The turning top of a rack-carrying robot takes 500 kg on glued rubber pads and sits on the outer race of a slewing ring, 390 mm across. From its centre, that race offers eight M6 threads on a 360 mm circle, and two 6 mm dowels at x = ±180 that stand 6 mm proud and whose pitch varies by 0.38 mm either way; two 40 mm locating pins with M8 screws stand at y = ±222, a 296 × 5 mm window must lie flush over a camera that needs 260 mm of clear view, and a proximity sensor at (192, −100) must find one angle. When lowered it lies in a recess 520 mm square with 148 mm corner radii, and 300 are needed a year.

A flat plate keeps the height low. It is 10 mm S235, laser cut to 512 mm square with 144 mm corners, which leaves about 4 mm round it in the recess. A corner reaches some 107 mm beyond the race. A quarter of the load out there gives about 131 N m over a 334 mm wide section, or 24 MPa.

One dowel gets a 6.02 mm hole. The other gets a radial slot, 8 × 6.05 mm, which takes up the varying pitch and still fixes the angle. The screw holes are 7 mm for the same reason, and counterbored so the heads lie below the surface.

The window rests in a 5 mm deep seat, 297 mm across, round a 270 mm opening. Each pin has a seat 2 mm deep, so side loads go into the plate's edge rather than its screw. A 16 mm hole marks the angle for the sensor. All seats and fits are cut in one set-up.

The model, in FreeCAD:

```python
"""Deck."""

import math
import FreeCAD as App
import Part
from FreeCAD import Vector

DECK_T = 10
DECK_HALF = 256
DECK_R = 144
PAD_HOLE = (141, 201)
WINDOW_D, WINDOW_T, WINDOW_SCREW_R = 296, 5, 141.5
PIN_Y = 222
PIN_D = 40
PIN_SEAT = 2
HOME_AT = (192, -100)
HOME_HOLE = 16
SLEW_BORE = 135
SLEW_OUTER_R = 180
DECK_HOLE, DECK_BORE = 7, (11, 6.5)  # for M6: ISO 273 coarse
DOWEL_HOLE, DOWEL_SLOT = 6.02, (8, 6.05)  # the deck takes one of the race's dowels in a hole and the other in a radial slot, which leaves their pitch free


def polar(r, angle, about=(0, 0)):
    return about[0] + r * math.cos(math.radians(angle)), about[1] + r * math.sin(math.radians(angle))


def around(r, count, start=0, about=(0, 0)):
    return [polar(r, start + 360 * k / count, about) for k in range(count)]


def square(dx, dy, about=(0, 0)):
    """The corners of a bolt pattern; two points where one side is 0."""
    return sorted({(about[0] + i * dx / 2, about[1] + j * dy / 2) for i in (-1, 1) for j in (-1, 1)})


OUTER_BOLTS = around(SLEW_OUTER_R, 8, 22.5)  # between the pads, so that the deck comes off with the pads on it
OUTER_DOWELS = around(SLEW_OUTER_R, 2)


def bore(shape, points, d, z, depth):
    """Holes in the shape, from z downward."""
    return shape.cut([Part.makeCylinder(d / 2, depth, Vector(x, y, z - depth)) for x, y in points])


def punch(shape, points, d):
    """Round holes through the deck."""
    return bore(shape, points, d, DECK_T, DECK_T)


def slot(length, width, at):
    """A slot along x, as thick as the deck."""
    x, y = at
    r = width / 2
    a = length / 2 - r
    p1, p2 = Vector(x - a, y - r, 0), Vector(x + a, y - r, 0)
    p3, p4 = Vector(x + a, y + r, 0), Vector(x - a, y + r, 0)
    wire = Part.Wire([
        Part.LineSegment(p1, p2).toShape(),
        Part.Arc(p2, Vector(x + a + r, y, 0), p3).toShape(),
        Part.LineSegment(p3, p4).toShape(),
        Part.Arc(p4, Vector(x - a - r, y, 0), p1).toShape(),
    ])
    return Part.Face(wire).extrude(Vector(0, 0, DECK_T))


deck = Part.makeBox(2 * DECK_HALF, 2 * DECK_HALF, DECK_T, Vector(-DECK_HALF, -DECK_HALF, 0))
deck = deck.makeFillet(DECK_R, [e for e in deck.Edges if abs(e.Length - DECK_T) < 1e-6])
deck = punch(deck, [(0, 0)], 2 * SLEW_BORE)
deck = punch(deck, square(0, 2 * PIN_Y), 8)  # with the pins off, two eye bolts M8 to DIN 580 lift the deck here, or the whole robot if a spreader bar pulls them straight up
deck = punch(deck, [HOME_AT], HOME_HOLE)
deck = punch(deck, square(2 * PAD_HOLE[0], 2 * PAD_HOLE[1]), 9)  # tooling holes
deck = punch(deck, OUTER_BOLTS, DECK_HOLE)
deck = punch(deck, OUTER_DOWELS[:1], DOWEL_HOLE)
deck = deck.cut(slot(*DOWEL_SLOT, OUTER_DOWELS[1]))
deck = punch(deck, around(WINDOW_SCREW_R, 4, 45), 4)
deck = bore(deck, OUTER_BOLTS, DECK_BORE[0], DECK_T, DECK_BORE[1])
deck = bore(deck, [(0, 0)], WINDOW_D + 1, DECK_T, WINDOW_T)
deck = bore(deck, square(0, 2 * PIN_Y), PIN_D, DECK_T, PIN_SEAT)

result = deck
Part.show(result)
```
